This piece joins a carriage inside a linear module to the customer's table above its fixed cover. Two per module, 4,000 a year. Datum: x and y from the carriage's middle, y along the travel, z from the module's base (mm).

Below, at z 26: a steel carriage 37 x 40, with M3 threads at x ±15.5, y ±14, dowels 3 thick standing up 4 at x ±15.5, y 0, and grease inlets at y 7.5, x ±11.5. One of a module's two carriages has a third inlet at y 7.5, x 0; the other is plain there. The cover is 45 wide, with its underside at z 34 and nothing above z 37.7.

The table is flat, at z 40, with M4 screws on 55 x 30 and 4 mm pins at x ±27.5, y 0. All four table pads of a module must lie in one plane. The next carriage may be 60 away. Stay within 70 wide.

Loads: 1,185 N down or 20 N·m of roll. Grease comes from a pointed nozzle on either side, and nothing may protrude there.

The plate has to go under the cover and up both sides of it, so it is a U: a web up to z 33.2 and two pads, 7 wide, up to z 40. That leaves 0.8 mm under the cover and 1.5 mm beside it. It is 62 x 47, milled from 6061 bar to save moving mass.

The middle of each pad lies 9 mm outside the carriage. With 593 N on it, the 7.2 mm web sees 593 x 9 x 6/(47 x 7.2²) = 13 MPa.

One dowel fits a round hole. The other fits a slot 0.6 longer, so it only sets the angle. A module's two plates are skimmed together, which puts their pads in one plane.

A 4 mm gallery crosses the plate at y 7.5, with a nipple sunk 0.4 mm below each side. Three drops lead down from it, each with a seat for an O-ring. On the carriage without a middle inlet, the middle O-ring seals that drop against the plain steel top, so one plate serves both.

The model, in build123d:

```python
"""Carriage plate."""

import math
from build123d import *

M3_CLEAR = 3.4
M3_SINK_D, M3_SINK = 6, 3.3  # counterbore for a cap screw
M4, M4_CORE = 4, 3.3
DRILL_POINT = 118
LEAD_IN = 0.3
EDGE = 0.4
DOWEL_L = 8
DOWEL_PILOT = 2.9
DOWEL_SLIP = 3.02
DOWEL_IN = DOWEL_L / 2
SLIP_DEPTH, SLIP_DRILL = DOWEL_IN + 0.5, DOWEL_IN + 1.5  # blind, so that a dowel can't work out
DOWEL_SLOT = 0.6  # the second dowel's hole is a slot, longer by this in line with the first
BODY_TOP = 26
PLATE_SCREW_X = 15.5
PLATE_SCREW_Y = 14
PLATE_SCREWS = [(i * PLATE_SCREW_X, j * PLATE_SCREW_Y) for j in (1, -1) for i in (1, -1)]
PLATE_DOWELS = [(side * PLATE_SCREW_X, 0) for side in (1, -1)]
GREASE_Y, GREASE_Z = 7.5, 30
DROP_D = 2
DROP_X = 11.5
SIDE_DROPS = [(side * DROP_X, GREASE_Y) for side in (1, -1)]
DROPS = [(0, GREASE_Y), *SIDE_DROPS]
PLATE_L, PLATE_W, PAD_W, PAD_TOP, WEB_TOP = 47, 62, 7, 40, 33.2
PAD_X, PAD_Y, PAD_THREAD, PAD_DRILL, PAD_LEAD = 55, 30, 8, 10, 0.1
PAD_ROOT_R = 0.762
PIN_D, PIN_PILOT, PIN_DEPTH = 4, 3.8, 7
PAD_HOLES = [(i * PAD_X / 2, j * PAD_Y / 2) for j in (1, -1) for i in (1, -1)]
PIN_HOLES = [(side * PAD_X / 2, 0) for side in (1, -1)]
GALLERY_D = 4
NIPPLE_D = 5
NIPPLE_SINK_D, NIPPLE_SINK, NIPPLE_PILOT, NIPPLE_SEAT = 6.3, 2.2, 4.8, 6.5
ORING_SEAT_D = 4.8
ORING_SEAT = 0.75
LOW = (Align.CENTER, Align.CENTER, Align.MIN)
UP = (0, 0, 1)
DOWN = (0, 0, -1)


def at_z(z, spots):
    return [(x, y, z) for x, y in spots]


def point_length(d):
    return d / 2 / math.tan(math.radians(DRILL_POINT / 2))


def holes(mouths, way, *steps, lead=0.0, point=False):
    """Stepped holes from each mouth along way; steps are (diameter, depth), the widest first."""
    with Locations(*[Plane(origin=mouth, z_dir=way) for mouth in mouths]):
        for d, depth in steps:
            Cylinder(d / 2, depth, align=LOW, mode=Mode.SUBTRACT)
        if lead:
            Cone(steps[0][0] / 2 + lead, steps[0][0] / 2, lead, align=LOW, mode=Mode.SUBTRACT)
        if point:
            with Locations((0, 0, depth)):
                Cone(d / 2, 0, point_length(d), align=LOW, mode=Mode.SUBTRACT)


side, web = PLATE_W / 2, WEB_TOP - BODY_TOP
with BuildPart() as plate:
    with BuildSketch(Plane.XY.offset(BODY_TOP)) as plan:
        Rectangle(PLATE_W, PLATE_L)
        chamfer(plan.vertices(), EDGE)
    extrude(amount=PAD_TOP - BODY_TOP)
    with BuildSketch(Plane.XZ):  # the cover passes between the pads
        with Locations((0, WEB_TOP)):
            RectangleRounded(PLATE_W - 2 * PAD_W, PAD_TOP, PAD_ROOT_R, align=(Align.CENTER, Align.MIN))
    extrude(amount=PLATE_L / 2, both=True, mode=Mode.SUBTRACT)
    holes(at_z(PAD_TOP, PAD_HOLES), DOWN, (M4, PAD_THREAD), (M4_CORE, PAD_DRILL), lead=PAD_LEAD, point=True)
    holes(at_z(PAD_TOP, PIN_HOLES), DOWN, (PIN_D, PIN_DEPTH), (PIN_PILOT, PIN_DEPTH + 1), lead=PAD_LEAD, point=True)  # 4 H7 for ISO 8734 pins
    holes(at_z(WEB_TOP, PLATE_SCREWS), DOWN, (M3_SINK_D, M3_SINK), (M3_CLEAR, web))
    holes(at_z(BODY_TOP, PLATE_DOWELS), UP, (DOWEL_PILOT, SLIP_DRILL), point=True)
    holes(at_z(BODY_TOP, PLATE_DOWELS[:1]), UP, (DOWEL_SLIP, SLIP_DEPTH), lead=LEAD_IN)
    for wide, deep, taper in ((DOWEL_SLIP, SLIP_DEPTH, 0), (DOWEL_SLIP + 2 * LEAD_IN, LEAD_IN, 45)):  # the slot only clocks the plate
        with BuildSketch(Plane.XY.offset(BODY_TOP)):
            with Locations(PLATE_DOWELS[1]):
                SlotCenterToCenter(DOWEL_SLOT, wide)
        extrude(amount=deep, taper=taper, mode=Mode.SUBTRACT)
    holes(at_z(BODY_TOP, DROPS), UP, (ORING_SEAT_D, ORING_SEAT), (DROP_D, GREASE_Z - BODY_TOP))
    for hand in (1, -1):
        holes([(hand * side, GREASE_Y, GREASE_Z)], (-hand, 0, 0), (NIPPLE_SINK_D, NIPPLE_SINK), (NIPPLE_D, NIPPLE_SEAT), (NIPPLE_PILOT, NIPPLE_SEAT + 1), (GALLERY_D, side))

result = plate.part
```
